Two of these a year hold up the front left corner of a walker's height-adjustable forearm rest. Take the centre of the leg's lower end as zero, where a plug bolts it to the base. The rest's post slides on a vertical axis 226 mm behind and 28 mm inboard of that point, and the leg ends 665 mm up. A plastic liner, 22.58 mm across and 64 mm long, is pressed into the top. The post's 21.6 mm guide must run freely down to 250 mm.

A threaded block on the outboard side guides an M10 locking screw in 43 mm below the top, and an M6 screw 58 mm below the top. A 3 mm cord comes down inside and leaves forward at 35 mm through a bushing for an 8 mm hole. Brace tubes join it at 135 mm (inboard), 363 and 649 mm (outboard). The post brings 400 N down. Indoor use, wiped clean.

Post and cord both run inside, so the leg is a tube: seamless precision S235, 25.4 by 1.6 mm. Its 22.2 mm bore leaves the 21.6 mm guide free even at the bore's lower limit of 22.05.

Two bends of about 74° make the offset. With a 50 mm radius the upper bend ends at 235 mm, so the guide stays 15 mm above it at its lowest. A plain bending die does this, which suits two a year.

The load acts 226 mm behind the foot: 400 × 0.226 = 90 N m. The weakest place is the cord's hole, on the stretched front side, with about 480 mm³ left. That gives 190 MPa against 235, before the braces help.

The top is reamed to 22.5 mm for 67 mm, after welding, because the heat of the nearby welds can pull the bore out of round. The liner then presses in with 0.08 mm. The locking screw gets an 11 mm clearance hole and the M6 screw 6.6 mm; the thin wall is not asked to hold a thread.

CAD program (CadQuery, mm):

```python
"""Front leg left."""

import math

import cadquery as cq

BASE_TOP = 162
LEG_D, LEG_WALL, LEG_R = 25.4, 1.6, 50  # seamless precision tube to EN 10305-1: its bore holds 0.15
FOOT_X = 331
FOOT_Y = 228
FOOT_FLANGE = 3
FRONT_POST, POST_Y, LEG_TOP = 105, 200, 830
FRONT_KNEES = (297, 362)  # heights of a leg's two bends
KNOB_Z = 787
KNOB_HOLE = 11
LINER_L = 64
LEG_SEAT, LEG_SEAT_L = 22.5, LINER_L + 3  # reamed for the liner
DOG_DROP = 15
DOG_M = 6
CORD_OUT_Z, CORD_HOLE = 200, 8  # where it leaves the leg
CLEAR = {3: 3.4, 4: 4.5, 5: 5.5, 6: 6.6, 8: 9, 10: 11, 12: 13}  # clearance holes

LEG_HOLES = [(KNOB_HOLE, LEG_TOP - KNOB_Z), (CLEAR[DOG_M], LEG_TOP - KNOB_Z + DOG_DROP)]  # diameter, and depth under the leg's end

# Centre line of a leg, from the origin at its foot.
foot = BASE_TOP + FOOT_FLANGE
x, y = FRONT_POST - FOOT_X, POST_Y - FOOT_Y
low, high, top = FRONT_KNEES[0] - foot, FRONT_KNEES[1] - foot, LEG_TOP - foot

# The leg bends in one upright plane
run = math.hypot(x, y)
bend = math.atan2(run, high - low)
setback = LEG_R * math.tan(bend / 2)  # from a knee's corner to the ends of its arc
dx, dz = setback * math.sin(bend), setback * math.cos(bend)

path = (
    cq.Workplane(cq.Plane(origin=(0, 0, 0), xDir=(x, y, 0), normal=(y, -x, 0)))
    .moveTo(0, 0)
    .lineTo(0, low - setback)
    .tangentArcPoint((dx, low + dz), relative=False)
    .lineTo(run - dx, high - dz)
    .tangentArcPoint((run, high + setback), relative=False)
    .lineTo(run, top)
)
tube = cq.Workplane("XY").circle(LEG_D / 2).circle(LEG_D / 2 - LEG_WALL).sweep(path)

# Knob and dog holes, through the outer wall only
for d, drop in LEG_HOLES:
    tube = tube.cut(cq.Workplane("XZ", origin=(x, y, top - drop)).circle(d / 2).extrude(-LEG_D))

# Way out for the stop button's cord
tube = tube.cut(
    cq.Workplane("YZ", origin=(0, 0, CORD_OUT_Z - foot)).circle(CORD_HOLE / 2).extrude(LEG_D)
)

# Liner seat
tube = tube.cut(
    cq.Workplane("XY", origin=(x, y, top)).circle(LEG_SEAT / 2).extrude(-LEG_SEAT_L)
)

result = tube
```
